- Axle for a wheel that serves as a toy figure's eye; its visible end is the pupil. The wheel should spin at a flick.
- Datum: front face of the carrier, a 15 mm thick PA6 block with a 4 mm bore right through. The bore opens to 4.2 mm at both faces.
- The wheel's hub stands on that face. It is 16.2 mm long and 7.4 mm across, bored 5 mm at its middle and about 5.7 mm at its ends.
- The wheel's front edge is 21.5 mm ahead of the datum; stay behind it.
- A child fits it from the front without tools, and must be able to take it out again.
- Only finger loads. Indoors.
- 40,000 a year, two to a figure.

A child has to fit and remove this pin, so it snaps in and lets go when pinched. Acetal springs back well and runs freely in a plastic hub.

The front is a 6.4 mm domed head, which covers the hub's bore and ends 1 mm behind the wheel's edge. A 4.8 mm journal follows, with 0.2 mm of play in the hub. It is 0.3 mm longer than the hub, and its shoulder rests on the carrier, so the snap never clamps the wheel.

The 3.88 mm shank passes the carrier and ends in two barbs, 4.9 mm across. They lie 0.35 mm deep on the flat rear face, where fingers can reach them. A 10 mm slit lets each prong bend the 0.52 mm it needs, which the barbs' corners set, 1.1 mm off the middle: √(2.45² - 1.1²) - √(2² - 1.1²) = 0.52. Each prong is a segment of the round shank, and its outer face lies 0.73 mm from the neutral axis: 3 x 0.73 x 0.52 / 8.2² is about 1.7 % strain, low enough for repeated use. The mould parts along the axis, so its halves form the slit.

The part in build123d (millimetres):

```python
"""Eye pin. z points back, and the carrier's front face is at z = 16.5. The domed head below z = 0 is the pupil. The barbs lie 0.35 deep on the carrier's flat face; pinched together, they let go."""

from build123d import *

GRID = 15
LEAD_IN = 0.3
PLAY = 0.2  # of moulded running fits, keys and snaps
AXLE_D = 4
EYE_BARB = 0.45
BARB_L, BARB_W = 1.8, 2.2
SHANK_D, SNAP_SLIT_W = 3.88, 1.4
RIM_W = 16
RIM_STANDOFF = 5.5  # from the carrier to the rim's back
HUB_SUNK = 5.3
HUB_BORE = 5  # the pin's barbs pass it
PUPIL_D, PUPIL_LAND = 6.4, 0.8
EYE_SLIT_L = 10
EYE_PLAY = 0.3
HUB_L = RIM_STANDOFF + RIM_W - HUB_SUNK
UP = (Align.CENTER, Align.CENTER, Align.MIN)
DOWN = (Align.CENTER, Align.CENTER, Align.MAX)


def snap_shank(grip, slit_l, barb_h):
    """A pin's shank for the system's 4 mm bore, from z = 0: slit at its end, with two barbs that spring out at z = grip."""
    r, barb, tip = SHANK_D / 2, AXLE_D / 2 + barb_h, grip + BARB_L
    with BuildPart() as barbs:
        with BuildSketch(Plane.XZ):
            Polygon((0, grip), (barb, grip), (barb, grip + LEAD_IN), (r - 2 * LEAD_IN, tip), (0, tip), align=None)
        revolve(axis=Axis.Z)
        Box(GRID, BARB_W, 2 * tip, mode=Mode.INTERSECT)
    with BuildPart() as shank:
        Cylinder(r, tip, align=UP)
        chamfer(shank.faces().sort_by(Axis.Z)[-1].edges(), LEAD_IN)
        add(barbs.part)
        with BuildSketch(Plane.XZ):
            with Locations((0, tip)):
                SlotOverall(2 * slit_l, SNAP_SLIT_W, rotation=90)
        extrude(amount=SHANK_D, both=True, mode=Mode.SUBTRACT)
    return shank.part


with BuildPart() as pin:
    Cylinder(PUPIL_D / 2, PUPIL_LAND, align=DOWN)
    with Locations((0, 0, -PUPIL_LAND)):
        Sphere(PUPIL_D / 2, arc_size2=0, align=DOWN)
    Cylinder((HUB_BORE - PLAY) / 2, HUB_L + EYE_PLAY, align=UP)
    chamfer(pin.edges().sort_by(Axis.Z)[-1], LEAD_IN / 2)
    add(snap_shank(HUB_L + EYE_PLAY + GRID + PLAY, EYE_SLIT_L, EYE_BARB))

result = pin.part
```
